- Holds one end of a gas spring that lifts a machine's hood.
- It stands on a flat steel face, either the frame's or the hood rail's. The two faces look at each other, and the spring works in the gap between them. The rail's face leans 3°, away from the spring at the bottom.
- Datum: that face, where the piece touches it. The spring's middle plane is 22.8 mm from it.
- The spring's eye is 11 mm wide with an 8 mm bore, and it must swing freely as the hood opens.
- The spring pushes with 250 N across the boss.
- Outdoors and wet. A worn spring is changed on site with hand tools.
- 240 a year, four to a machine.

Half the eye's width taken from 22.8 mm leaves 17.3 mm. I make the boss 17 mm long, which leaves 0.3 mm between boss and eye. The same piece then serves both ends, and the spring runs straight between the two faces.

It is turned from 16 mm S235 and welded on. On the leaning rail the weld closes a gap of 0.8 mm at the lower edge. An M6 thread takes a shoulder screw, on which the eye swings and which a hex key removes. The thread runs right through, so the tap has a free way out before the boss is welded.

The spring acts about 23 mm from the weld: 250 × 23 = 5.8 N m, or some 15 MPa at the root. Both ends have 0.5 mm chamfers.

CAD program (CadQuery, mm):

```python
"""Strut boss."""

import cadquery as cq

BOSS_D = 16
BOSS_L = 17

result = (
    cq.Workplane("XY")
    .circle(BOSS_D / 2)
    .extrude(BOSS_L)
    .edges("%CIRCLE")
    .chamfer(0.5)
    .faces(">Z")
    .workplane()
    .hole(6)
)
```
